Design the platform that carries the seal cap and boat of a vertical furnace on its elevator. Measure from the furnace's axis.

Two upright side plates, 12.7 mm thick, carry the platform. Their inner faces are 107 mm to each side, and they end 50 mm in front of the axis. A heat shield stands 321 mm behind it.

The cap rides on four springs, 75 mm to each side and 75 mm before and behind the axis. Each is 22 mm across, 25 mm long as fitted and gives 26 N/mm from a free length of 33 mm. An 8 mm shoulder bolt, 30 mm long under its head, passes up through each spring into the cap.

After the cap meets the furnace, the elevator rises 2 mm more. Allow the cap at least 4 mm of float. The boat stack is 933 mm tall and must stay upright. Clean-room air; 150 a year.

The worst load comes when the cap is shut: four springs, each pressed by 8 + 2 mm, give 4 x 26 x 10 = 1,040 N. I mill the arm from 25.4 mm 6061 plate and anodise it.

The thickness sets the float: 30 - 25.4 = 4.6 mm. Each spring stands in a 23 mm pocket, 20.4 mm deep, over a 5 mm floor with an 8.4 mm hole for its bolt.

Shoulder screws hold the side plates at two places on each edge. The front pair lies 3.3 mm behind the furnace's axis, so it takes nearly the whole load. The rear pair, 290 mm further back, mainly keeps the arm level. Their 8.02 mm seats are reamed together with the side plates, so that no loose clearance lets the tall boat lean.

The front springs overhang those screws by 78 mm: 520 x 78 / 23,000 mm³ is about 2 MPa. The rear half carries little, so a window of 144 x 163 mm takes 1.6 kg out of it.

The part in CadQuery (millimetres):

```python
"""Elevator arm."""

import cadquery as cq

PITCH = 1  # ISO coarse thread, M6
PLATE_13 = 12.7
PLATE_16 = 15.88
TUBE = 50.8
MAIN_W = 900
INNER_X = MAIN_W / 2 - TUBE
REACH = INNER_X - PLATE_16  # from the column's face to the furnace's axis

# The arm's origin is its low corner; ARM_Y0 is its distance from the column's face.
ARM_Y0 = 70
ARM_W = 2 * 107
ARM_L = REACH + 100 - ARM_Y0
ARM_T = 25.4

CHEEK_HOLES = [(y - ARM_Y0, ARM_T / 2) for y in (90, 380)]
SHOULDER_D, SHOULDER_L, SHOULDER_FIT = 8, 30, 8.02  # shoulder screws hold the cap down on its springs; in reamed holes they keep the arm square to the column
CHEEK_M = 6
CHEEK_LENGTH = SHOULDER_L + 9
CHEEK_GRIP = SHOULDER_L + 1
SPRING_D = 19
SPRING_WIRE = 3
SPRING_L = 25
SPRING_Z = SHOULDER_L - SPRING_L

arm = (
    cq.Workplane("XY")
    .box(ARM_W, ARM_L, ARM_T, centered=False)
    .edges("|Z and >Y")
    .fillet(25)
)

window = (
    cq.Workplane("XY", origin=(35, 35, 0))
    .box(ARM_W - 2 * 35, REACH - 115 - ARM_Y0 - 35, ARM_T, centered=False)
    .edges("|Z")
    .fillet(20)
)
arm = arm.cut(window)

# Spring pockets, with the shoulder screws' clearance holes below them
arm = (
    arm.copyWorkplane(cq.Workplane("XY", origin=(ARM_W / 2, REACH - ARM_Y0, ARM_T)))
    .rarray(150, 150, 2, 2)
    .cboreHole(SHOULDER_D + 0.4, SPRING_D + SPRING_WIRE + 1, ARM_T - SPRING_Z)
)

# Tapped holes: the thread runs two pitches past the screw's tip and the drill two more
thread_end = CHEEK_LENGTH + 2 * PITCH
for d, end in (
    (SHOULDER_FIT, CHEEK_GRIP),
    (CHEEK_M, thread_end),
    (CHEEK_M - PITCH, thread_end + 2 * PITCH),
):
    depth = end - PLATE_13  # the heads sit on the outside of the cheeks
    for x, way in ((0, 1), (ARM_W, -1)):
        arm = arm.cut(
            cq.Workplane("YZ", origin=(x, 0, 0))
            .pushPoints(CHEEK_HOLES)
            .circle(d / 2)
            .extrude(way * depth)
        )

result = arm
```
